This part closes the left side of a small aircraft between nose and tail. The electronics behind it need air.

Datum in mm: x to the tail, y outward from the centre line, z from the ground.

- It lies on faces at y = 15.2. Screws: (x −65.5, z 18.5) and (x 45.8, z 32).
- Two 5 mm standoffs at (x −54.5, y 14.5) and (x −8.5, y 14.5) stand partly in its way.
- Circuit boards reach y = 19.5 from x = −51.5 to −11.5, up to z = 27.4.
- A warm video unit reaches y = 16.75 from x = 2 to 36.
- Front propeller tips sweep 63.5 round (x −68.5, y 85), at z = 33 and above.
- Motor wires leave below z = 21, at x −56 to −33 and x −30 to −4.
- Three press nuts, 5.6 across, for the screws that clamp the arms between the plates, stand up to z = 18 at (x −55.8, y 22.8), (x −21, y 23.5) and (x −3.9, y 26.4). The panel slides in over them.
- Two straps, 20 × 2, pass under the deck (z = 36.5), near x = −32 and x = 11.
- Light must show through. 1,500 a year.

Thin, three-dimensional and much pierced, it suits injection moulding. PC-ABS takes knocks and holds its shape. The mould opens sideways, so every opening is cut in that direction and none needs a slide.

At its ends the wall is 1.5 mm thick and lies flat on nose and tail. Round the boards it swells into a pod with 1.2 mm walls, 22.5 mm from the centre line at its widest, so that the boards fit inside. The pod's shoulder slopes in from z = 29.5, and the propeller tips pass it by 3.0 mm. Beside the video unit the wall steps out to leave 0.75 mm, and stays open above and below for air.

Notches in the rim fit round the two standoffs and locate the panel. The top edge drops to z = 34 for the front strap, the rear one runs up inside the step, and the lower edge has two gaps for the wires and press nuts. A triangular window and five chevrons let light out; slots and a vent let air through.

CAD program (FreeCAD, mm):

```python
"""Left side panel. Outward is -y here: the brief's y with its sign turned."""

import math
import FreeCAD as App
import Part
from FreeCAD import Vector

BOTTOM_Z, BOTTOM_T = 6, 2.5
ARM_T = 6
MIDDLE_T = 2
BAY_H = 20
DECK_T = 2
ARM_Z = BOTTOM_Z + BOTTOM_T
MIDDLE_Z = ARM_Z + ARM_T  # also the motors' seat
BAY_Z = MIDDLE_Z + MIDDLE_T
DECK_Z = BAY_Z + BAY_H
TOP_Z = DECK_Z + DECK_T
M2_CLEAR = 2.3
FRONT_MOTOR, FRONT_HEADING = Vector(-68.5, -85, 0), 78.5
REAR_MOTOR, REAR_HEADING = Vector(66, -83, 0), 141


def on_strut(motor, heading, along):
    """A point so far along a left strut from its motor."""
    return motor + App.Rotation(Vector(0, 0, 1), heading).multVec(Vector(along, 0, 0))


STACK_X = -31.5
FRONT_POST, MIDDLE_POST = Vector(-54.5, -14.5, 0), Vector(-8.5, -14.5, 0)
FRONT_ROOT_AT, REAR_ROOT_AT = 63.5, 90
FRONT_ROOT, REAR_ROOT = on_strut(FRONT_MOTOR, FRONT_HEADING, FRONT_ROOT_AT), on_strut(REAR_MOTOR, REAR_HEADING, REAR_ROOT_AT)
BRACE_ROOT = Vector(-21, -23.5, 0)  # holds the front brace's elbow between the plates
ROOT_SCREWS = [FRONT_ROOT, REAR_ROOT, BRACE_ROOT]
PRESS_NUT_D = 5.6
POST_D = 5
CHEEK_Y = 11.2
CHEEK_T = 4
SIDE_Y = CHEEK_Y + CHEEK_T  # outer faces of cheeks and tail, on which the side panels lie
PANEL_NOSE_SCREW, PANEL_TAIL_SCREW = (-65.5, 18.5), (45.8, 32)
PANEL_T, POD_WALL = 1.5, 1.2
PANEL_Y = SIDE_Y + PANEL_T
POD_Y = 22.5
PANEL_FOOT, PANEL_TOP, STRAP_Z = 16.7, 36.3, 34  # two battery straps, 20 x 2, pass under the deck: through the notch over the pod, and inside the flank
PANEL_OUTLINE = [(-95, 10), (-62, 10), (-62, PANEL_FOOT), (49, PANEL_FOOT), (49, PANEL_TOP), (-18, PANEL_TOP), (-20, STRAP_Z), (-43, STRAP_Z), (-45, PANEL_TOP), (-65, PANEL_TOP), (-77.5, 31), (-95, 14.5)]
POD_FRONT, POD_REAR, POD_BROW, POD_SHOULDER, POD_HIP = -50, -10, 35, 29.5, 21  # the shoulder slopes away under the front propellers' tips
POD_NOSE, POD_CORNER = (-77, PANEL_Y, POD_SHOULDER), (POD_FRONT, POD_Y, POD_SHOULDER)
POD_FACETS = {
    "top": [POD_CORNER, (POD_REAR, POD_Y, POD_SHOULDER), (POD_REAR, PANEL_Y, POD_BROW)],
    "bottom": [(POD_FRONT, POD_Y, POD_HIP), (POD_REAR, POD_Y, POD_HIP), (POD_REAR, 19, PANEL_FOOT)],
    "rear": [(POD_REAR, POD_Y, POD_SHOULDER), (POD_REAR, POD_Y, POD_HIP), (-1, PANEL_Y, POD_SHOULDER)],
    "front": [POD_CORNER, (POD_FRONT, POD_Y, POD_HIP), POD_NOSE],
    "lens": [POD_NOSE, (-63, PANEL_Y, POD_BROW), POD_CORNER],
    "chin": [(-77, PANEL_Y, 28.5), (-57, PANEL_Y, PANEL_FOOT), (POD_FRONT, POD_Y, POD_HIP)],
}
POD_RIB, POD_RIB_W, RELIEF = [(-49, 32.1), (-11.5, 32.1)], 1.2, 0.4  # ribs stand so far proud, and grooves lie so deep
FLANK_X, FLANK_Y = (-5, -1, 37, 42.5), 17.5  # behind the pod the wall steps out round the video unit, open above and below
LENS_WINDOW = [(-76.5, 29.7), (-63, 34.5), (-51, 29.8)]
LENS_R = 0.5
CHEVRON_PITCH, CHEVRON_COUNT, CHEVRON_Z = 7.5, 5, 25.6
CHEVRON = [(0.1, -2.7), (2.2, -2.7), (0.2, 0), (2.2, 2.7), (0.1, 2.7), (-2.1, 0)]
WIRE_NOTCHES, WIRE_NOTCH_Z, NUT_NOTCH_H = [(-56.5, -33), (-30, -4)], 21, 2.8
PANEL_SLOTS = [[(1.5, 30.5), (5.5, 33.4), (11, 33.4)], [(15.5, 33.4), (21, 33.4)], [(5.5, 27), (7.5, 27.8)], [(11, 28.8), (16.5, 29.2)], [(1.5, 20.3), (15, 20.3)], [(-76.5, 17.5), (-71, 22)], [(-90, 13.5), (-87.5, 15.5)]]
PANEL_SLOT_W = 2
AIR_INLET, NOSE_GROOVE, SLIT_W = [(-70, 27.4), (-57.5, 27.6)], [(-84, 20), (-77.5, 26.2)], 1.2
VENT, VENT_SIZE = (23, 26), (6, 9)


def outline(points, radius=0):
    """A polygon in the XY plane, its corners rounded if a radius is given."""
    corners = [Vector(x, y, 0) for x, y in points]
    if not radius:
        return Part.Face(Part.makePolygon(corners + corners[:1]))
    arcs = []
    for before, corner, after in zip(corners[-1:] + corners[:-1], corners, corners[1:] + corners[:1]):
        u, v = (before - corner).normalize(), (after - corner).normalize()
        half = u.getAngle(v) / 2
        setback = radius / math.tan(half)
        middle = corner + (u + v).normalize() * (radius / math.sin(half) - radius)
        arcs.append((corner + u * setback, middle, corner + v * setback))
    edges = []
    for arc, following in zip(arcs, arcs[1:] + arcs[:1]):
        edges.append(Part.Arc(*arc).toShape())
        edges.append(Part.makeLine(arc[2], following[0]))
    return Part.Face(Part.Wire(edges))


def rounded_rectangle(centre, length, width, radius):
    x, y = centre
    dx, dy = length / 2, width / 2
    return outline([(x - dx, y - dy), (x + dx, y - dy), (x + dx, y + dy), (x - dx, y + dy)], radius)


def slot(start, end, width):
    """A band with round ends from one point to another."""
    a, b = Vector(*start, 0), Vector(*end, 0)
    ahead = (b - a).normalize() * (width / 2)
    aside = Vector(-ahead.y, ahead.x, 0)
    return Part.Face(Part.Wire([
        Part.makeLine(a - aside, b - aside),
        Part.Arc(b - aside, b + ahead, b + aside).toShape(),
        Part.makeLine(b + aside, a + aside),
        Part.Arc(a + aside, a - ahead, a - aside).toShape(),
    ]))


def side_extrude(profile, outward, amount):
    """Stand an (x, z) profile so far out on the left side, and extrude it outward."""
    place = App.Placement(Vector(0, -outward, 0), App.Rotation(Vector(1, 0, 0), 90))
    return profile.transformed(place.toMatrix()).extrude(Vector(0, -amount, 0))


def facet(name, inset=0):
    """A point and the outward normal of a face of the left pod, moved inward by inset."""
    a, b, c = (Vector(x, -out, z) for x, out, z in POD_FACETS[name])
    normal = (b - a).cross(c - a).normalize()
    if normal.y > 0:
        normal = normal * -1
    return a - normal * inset, normal


def trim(shape, point, normal):
    """Take away all that lies in front of a plane."""
    block = Part.makeBox(400, 400, 400, Vector(-200, -200, 0))
    block.Placement = App.Placement(point, App.Rotation(Vector(0, 0, 1), normal))
    return shape.cut(block)


def pod(inset=0):
    """The bulge round the stack; with an inset, the room in it."""
    bulge = side_extrude(outline(PANEL_OUTLINE), SIDE_Y, POD_Y - inset - SIDE_Y)
    for name in POD_FACETS:
        bulge = trim(bulge, *facet(name, inset))
    return trim(bulge, Vector(0, 0, STRAP_Z - inset if inset else POD_BROW), Vector(0, 0, 1))


def flank(wall, z0, z1):
    """The step round the video unit; without a wall, the room in it."""
    x0, x1, x2, x3 = FLANK_X
    plan = [(x0, 1 - SIDE_Y), (x0, -SIDE_Y - wall), (x1, -FLANK_Y - wall), (x2, -FLANK_Y - wall), (x3, -SIDE_Y - wall), (x3, 1 - SIDE_Y)]
    step = outline(plan).extrude(Vector(0, 0, z1 - z0))
    return step.translated(Vector(0, 0, z0))


def chevrons():
    row = []
    for i in range(CHEVRON_COUNT):
        x0 = STACK_X + (i - (CHEVRON_COUNT - 1) / 2) * CHEVRON_PITCH
        row.append(outline([(x0 + x, CHEVRON_Z + z) for x, z in CHEVRON], 0.3))
    return row


def panel_openings(windows):
    openings = [outline(LENS_WINDOW, LENS_R)]
    openings += chevrons()
    for points in PANEL_SLOTS:
        openings += [slot(a, b, PANEL_SLOT_W) for a, b in zip(points, points[1:])]
    openings.append(slot(*AIR_INLET, SLIT_W))
    for x0, x1 in WIRE_NOTCHES:
        openings.append(outline([(x0, BAY_Z - 2), (x1, BAY_Z - 2), (x1, WIRE_NOTCH_Z), (x0, WIRE_NOTCH_Z)], 1))
    for nut in ROOT_SCREWS:
        openings.append(rounded_rectangle((nut.x, BAY_Z), PRESS_NUT_D + 0.6, 2 * NUT_NOTCH_H, 0.5))  # passes over the press nuts
    for place, size in windows:
        openings.append(rounded_rectangle(place, *size, 1))
    for x, z in (PANEL_NOSE_SCREW, PANEL_TAIL_SCREW):
        openings.append(Part.Face(Part.Wire(Part.makeCircle(M2_CLEAR / 2, Vector(x, z, 0)))))
    return openings


def post_reliefs():
    """Notches in the panel's rim, by which the two forward standoffs locate it."""
    return [Part.makeCylinder(POST_D / 2 + 0.3, BAY_H, post + Vector(0, 0, BAY_Z)) for post in (FRONT_POST, MIDDLE_POST)]


def panel_shell(*windows):
    panel = side_extrude(outline(PANEL_OUTLINE), SIDE_Y, PANEL_T)
    rib = side_extrude(slot(*POD_RIB, POD_RIB_W), PANEL_Y, POD_Y - PANEL_Y)
    rib = trim(rib, *facet("top", -RELIEF))
    for added in (pod(), flank(PANEL_T, PANEL_FOOT, PANEL_TOP), rib):
        panel = panel.fuse(added).removeSplitter()
    panel = panel.cut(pod(POD_WALL))
    panel = panel.cut(flank(0, 0, TOP_Z))
    for relief in post_reliefs():
        panel = panel.cut(relief)
    panel = panel.cut(side_extrude(slot(*NOSE_GROOVE, SLIT_W), PANEL_Y, -RELIEF))
    for opening in panel_openings(windows):
        panel = panel.cut(side_extrude(opening, SIDE_Y, POD_Y))
    return panel.removeSplitter()


result = panel_shell((VENT, VENT_SIZE))
Part.show(result)
```
